- Purpose: the pivot pin on which a rotor blade swings, fixed to the top of a small motor. The user must be able to remove it with a small cross-head screwdriver.
- Datum: z = 0 on the motor's top face.
- Motor: steel plate 2 mm thick, tapped M1.6 x 0.35, with a relief 1.7 mm wide and 0.4 mm deep at the top. The plate turns close above fixed windings; nothing may stick out under the plate by more than 0.2 mm. The pin is secured in the thread with removable threadlocker.
- Blade: eye 2 mm high and 4.6 mm across, with a 2.6 mm hole. It has to stay free when the pin is tight.
- Above, folding leaves room up to z = 4.5.
- Load: the blade pulls sideways with 20 N at 10,500 rpm.
- Quantity: 1.6 million a year.

At 1.6 million a year a headed screw with a rolled thread is the natural choice: no chips, and the grain follows the shape. The wire has the shoulder's diameter. The head takes about 3 mm of it, 1.2 diameters, which upsets without buckling. The steel is C10C, blackened.

The shoulder is 2.4 mm across and 2.2 mm high and bottoms on the motor. However hard the screw is tightened, the 2 mm eye keeps 0.2 mm of play.

The thread is 2 mm long, so it ends flush with the plate's underside; below the relief 1.6 mm of it engages. If the shoulder gave no support, 20 N would act 1.5 mm above the first engaged thread and bend the 1.17 mm core with 30 N mm, or 190 MPa. Seated, it sees less.

Only 0.4 mm of the screw is stretched between the shoulder and the first engaged thread, so a little settling slackens it, and a screw that works loose throws its blade. Tightness alone is not relied on: removable threadlocker goes on the thread, and afresh each time the screw is refitted. It still lets go to a small screwdriver.

The 4.2 mm head covers the hole by 0.8 mm a side and ends at z = 3.3. Its cross recess is 2 mm wide and 0.7 mm deep.

CAD program (build123d, mm):

```python
"""Blade screw. M1.6 shoulder screw; the shoulder bottoms on the bell at z = 0."""

import math
from build123d import *

RUNNING = 0.2
MOTOR_THREAD = 1.6
EYE_H = 2
PIVOT_D, PIVOT_HEAD_D, PIVOT_HEAD_H, PIVOT_THREAD_L = 2.4, 4.2, 1.1, 2
PIVOT_L = EYE_H + RUNNING
RECESS_SPAN, RECESS_W, RECESS_DEPTH = 2, 0.5, 0.7


def polar(radius, angle):
    return radius * math.cos(math.radians(angle)), radius * math.sin(math.radians(angle))


def turned(corners, angle):
    c, s = polar(1, angle)
    return [(x * c - y * s, x * s + y * c, r) for x, y, r in corners]


class Round(BasePartObject):
    """A solid of revolution about z through levels (z, diameter)."""

    def __init__(self, *levels, rotation=(0, 0, 0), mode=Mode.ADD):
        profile = [(0, 0, levels[0][0]), *((d / 2, 0, z) for z, d in levels), (0, 0, levels[-1][0])]
        super().__init__(Solid.revolve(Face(Wire.make_polygon(profile)), 360, Axis.Z), rotation=rotation, mode=mode)


def cross(span, width):
    """The outline of a cross recess."""
    return [corner[:2] for angle in (0, 90, 180, 270) for corner in turned([(span / 2, -width / 2, 0), (span / 2, width / 2, 0), (width / 2, width / 2, 0)], angle)]


PIVOT_PROFILE = [(-PIVOT_THREAD_L, MOTOR_THREAD), (0, MOTOR_THREAD), (0, PIVOT_D), (PIVOT_L, PIVOT_D), (PIVOT_L, PIVOT_HEAD_D),
                 (PIVOT_L + PIVOT_HEAD_H - 0.3, PIVOT_HEAD_D), (PIVOT_L + PIVOT_HEAD_H, PIVOT_HEAD_D - 0.8)]

with BuildPart() as screw:
    Round(*PIVOT_PROFILE)
    with BuildSketch(Plane.XY.offset(PIVOT_L + PIVOT_HEAD_H)):
        Polygon(*cross(RECESS_SPAN, RECESS_W), align=None)
    extrude(amount=-RECESS_DEPTH, mode=Mode.SUBTRACT)

result = screw.part
```
